- Holds a tubular front guard to a machine's front cross tube, and lets it be taken off.
- Datum: the cross tube's front face at mid-height; x forward, z up.
- Cross tube: 50 x 50 mm. Two 9 mm through holes at z 0, 50 mm apart, with sleeves inside. They can be reached with a tool only from behind.
- Guard's lower bar: 32 mm steel tube across the machine, axis at x 57, z -47, weldable.
- Guard's sheet: leans back 40 degrees, its rear face 16 mm in front of the bar's axis.
- Load: 2.9 kN rearward anywhere on the bar's straight run, the tracks' full thrust. The run ends 400 mm from the machine's middle, and the brackets sit 150 mm from it: a tree at its end levers up to 5.3 kN onto the nearer one.
- Knocks, mud and rain.
- 800 a year, two per machine.

A guard that gets bent must unbolt, yet nobody can hold a nut in front: at bolt height the sheet is only 30 mm ahead of the bracket. So the bracket itself is tapped, with two M8 threads 50 mm apart, and the bolts come from behind through the cross tube.

It is an angle of 8 mm S235 plate, 120 mm wide, laser cut and folded. The upright leg is 48 mm high and lies on the cross tube. The other leg rests on top of the lower bar and runs forward about 58 mm, until its upper edge touches the sheet. It can thus be welded to both.

The 5.3 kN act 34 mm below the flat contact and bend the fold with 180 N m. On 1,280 mm³ that is 141 MPa, 60% of S235's yield point. The 8 mm also gives the M8 threads a full diameter of depth.

CAD program (CadQuery, mm):

```python
"""Bumper mount. The origin is on the cross tube's front face, 31 mm below its mid-height: level with the top of the guard's lower bar."""

import math
import cadquery as cq

SIDES = (-1, 1)  # right, left
BEND_RADIUS = {1.5: 2, 3: 4, 4: 12, 6: 8, 8: 10, 12: 12}  # inside radius on the brake, by thickness
RAIL = 50
RAIL_Z = 490
FRONT_MEMBER_X = 595
RAIL_LOW = RAIL_Z - RAIL / 2
TUBE_D = 32
BUMPER_X, BUMPER_Z, BUMPER_LEAN = 677, RAIL_LOW - 22, 40
MOUNT_W = 120
MOUNT_T = 8
MOUNT_H = 48
MOUNT_PITCH = 50

MOUNT_X, MOUNT_Z = FRONT_MEMBER_X + RAIL / 2, BUMPER_Z + TUBE_D / 2
MOUNT_TOE = BUMPER_X + (TUBE_D / 2 - (TUBE_D / 2 + MOUNT_T) * math.sin(math.radians(BUMPER_LEAN))) / math.cos(math.radians(BUMPER_LEAN))  # it lies on the tube and meets the plate

length = MOUNT_TOE - MOUNT_X
bend = BEND_RADIUS[MOUNT_T] + MOUNT_T  # outside radius

mount = (
    cq.Workplane("XZ")
    .moveTo(0, MOUNT_H)
    .lineTo(0, bend)
    .tangentArcPoint((bend, 0), relative=False)
    .lineTo(length, 0)
    .lineTo(length, MOUNT_T)
    .lineTo(bend, MOUNT_T)
    .tangentArcPoint((MOUNT_T, bend), relative=False)
    .lineTo(MOUNT_T, MOUNT_H)
    .close()
    .extrude(MOUNT_W / 2, both=True)
)
holes = (
    cq.Workplane("YZ")
    .pushPoints([(s * MOUNT_PITCH / 2, RAIL_Z - MOUNT_Z) for s in SIDES])
    .circle(8 / 2)  # M8
    .extrude(MOUNT_T)
)

result = mount.cut(holes)
```
